This link stops the right side of a mower's dozer blade from folding under when its edge is pushed, yet lets the blade rise. Positions are from the blade's pivot axis, blade down.

- Frame pin: 11.94 mm, 83 mm behind, 53 mm above. The link turns on it.
- Blade pin: 10 mm, 56 mm ahead, 49 mm above. As the blade rises 22° it moves to 33 mm ahead, 67 mm above.
- Blade down: the link must hold the blade pin at once, with 2.7 kN of pull.
- Across: 5.8 mm between the frame's plate and the ear that carries the blade pin.
- Below: the blade's arm, its top 19 mm above the pivot.
- Ahead: the beam along the blade's back, its rear face 110 mm ahead, its top 25 mm above. It rises with the blade.
- Near the link's front: an M6 × 16 flange bolt with its lock nut, 81 mm ahead, 77 mm above.
- Mud, grit and hosing.
- 400 a year.

Blade down, the pins are 139 mm apart; blade up, 117 mm. The link therefore needs a slot with at least 22 mm of travel, and this one has 25.

The slot's front end lies only 0.1 mm ahead of the blade pin in its lowest place. But the pins also have play in their holes: 0.13 mm in the link, 0.13 mm in the frame and 0.1 mm in the ear. As drawn, the link therefore takes the push only after about 0.5 mm, not at once. Before it is made, the slot must move 0.35 mm to the rear, which leaves 0.1 mm in all. The slot is 10.6 mm wide for the 10 mm pin, which leaves some room for grit.

The plate is 4.76 mm S235, laser cut and bent; it fits the 5.8 mm gap with about 0.5 mm on each side. At the frame pin it is 42 mm high with a 12.2 mm hole, so the pull gives 2,660 / (30 × 4.76) = 19 MPa.

Its lower edge runs 8 mm above the arm. Its lower front corner is cut off, and clears the blade's beam by about 5 mm with the blade up. The top is folded inward 28 mm over a length of 129 mm, and there is a 6.6 mm hole near the front for the M6 bolt.

The model, in CadQuery:

```python
"""Right stay, in the machine's axes: front at -x, right at +y from the machine's middle, up at +z.

The blade's pivot axis is at x = -468, z = 97.
"""

import math
import cadquery as cq

SHEET = 3.04
PLATE = 4.76
PLATE_R = 6
CLEAR = {3: 3.4, 4: 4.5, 5: 5.5, 6: 6.6, 8: 9, 10: 11, 12: 13.5}  # clearance holes by thread
SIDE_Y = 308
INNER_Y = SIDE_Y - SHEET
NOSE_Y = INNER_Y - PLATE
PIN_HOLE = 12.2
STAY_PIN, STAY_SLOT, STAY_Y = (-385, 150), (-524, 146), NOSE_Y - 0.5
STAY_TRAVEL, STAY_SLOT_W, STAY_PLAY, STAY_SCREW = 25, 10.6, 0.1, (-549, 174)  # the play is the gap from the blade pin to the slot's front end, blade down


def make_right_stay():
    top, front, flange = 182 - PLATE - PLATE_R, -562, (-531, -402)
    slot_from = STAY_SLOT[0] + (STAY_SLOT_W - 10) / 2 - STAY_PLAY

    # corners (x, z, radius)
    corners = [
        (front, 186, 8), (front, 142, 8), (front + 22, 124, 8), (-368, 124, 16), (-368, top - 5, 14),
        (flange[1], top - 5, 0), (flange[1], top, 0), (flange[0], top, 0),
        (flange[0], top - 5, 2), (flange[0] - 5, top - 5, 2), (flange[0] - 5, 186, 4),
    ]
    stay = (
        cq.Workplane("XZ", origin=(0, STAY_Y, 0))
        .polyline([(x, z) for x, z, r in corners]).close()
        .pushPoints([STAY_PIN]).circle(PIN_HOLE / 2)
        .pushPoints([STAY_SCREW]).circle(CLEAR[6] / 2)
        .pushPoints([(slot_from + STAY_TRAVEL / 2, STAY_SLOT[1])])
        .slot2D(STAY_TRAVEL + STAY_SLOT_W, STAY_SLOT_W)  # with the blade down the pin bears on the front end, so the stays take the push on the edge
        .extrude(PLATE)
    )
    for x, z, r in corners:
        if r:
            corner = cq.selectors.NearestToPointSelector((x, STAY_Y - PLATE / 2, z))
            stay = stay.edges("|Y").edges(corner).fillet(r)

    # the bend and the flange, drawn in (y, z)
    bend_y = STAY_Y - PLATE - PLATE_R
    outer, inner = (PLATE_R + PLATE) * math.sqrt(0.5), PLATE_R * math.sqrt(0.5)
    lip = (
        cq.Workplane("YZ", origin=(flange[0], 0, 0))
        .moveTo(STAY_Y, top)
        .threePointArc((bend_y + outer, top + outer), (bend_y, 182))
        .lineTo(STAY_Y - 28, 182)
        .lineTo(STAY_Y - 28, 182 - PLATE)
        .lineTo(bend_y, 182 - PLATE)
        .threePointArc((bend_y + inner, top + inner), (STAY_Y - PLATE, top))
        .close()
        .extrude(flange[1] - flange[0])
    )
    return stay.union(lip)


result = make_right_stay()
```
